- Guides the slack strand of a duplex 12B-2 chain in a wheel drive.
- Datum: the inner face of the chain case's plate. The roller turns on a fixed 30 mm post square to it, whose head begins at 55 mm.
- It runs on two bushes, 30 bore × 34 outside × 20 long.
- The chain's link plates lie between 13 and 52 mm from the plate. Their edges pass 23.5 mm from the post's axis when the chain is new.
- Chain speed is 0.24 m/s at most, in an oily, closed case.
- In reverse this strand pulls. At peak torque the roller then takes 1.9 kN with a new chain and 6.4 kN with a fully worn one, centred 32.5 mm from the plate.
- Yearly need: 24.

Link plates run directly on this roller, so it is a plain cylinder with no teeth to match as the chain stretches. At 44 mm outside it leaves 1.5 mm of slack on a new chain.

It is 54.5 mm long, which covers all the plates and keeps 0.5 mm of side play under the post's head. The 34 mm bore takes a bush at each end and leaves a 5 mm wall. The outer bush carries about 65% of the load: 4.2 kN on 30 × 20 mm, or 7 MPa, only at the worn-chain peak.

I choose 42CrMo4 for wear under the plates. It is turned from each end, with 0.5 mm chamfers that lead the bushes in, then blackened.

The model, in OpenSCAD:

```openscad
// Tension roller.

$fn = 96;

FORK_PLAY = 0.5;
ROLLER_D = 44;
ROLLER_BUSH = [30, 34, 20];
ROLLER_POST_L = 55;
ROLLER_L = ROLLER_POST_L - FORK_PLAY;
SMALL_EDGE = 0.5;

// Half the section (r, z) of a tube, with its sharp corners chamfered.
module tube_section(outside, inside, length, edge) {
    ro = outside / 2;
    ri = inside / 2;
    polygon([
        [ri + edge, 0],
        [ro - edge, 0],
        [ro, edge],
        [ro, length - edge],
        [ro - edge, length],
        [ri + edge, length],
        [ri, length - edge],
        [ri, edge]
    ]);
}

rotate_extrude()
    tube_section(ROLLER_D, ROLLER_BUSH[1], ROLLER_L, SMALL_EDGE);
```
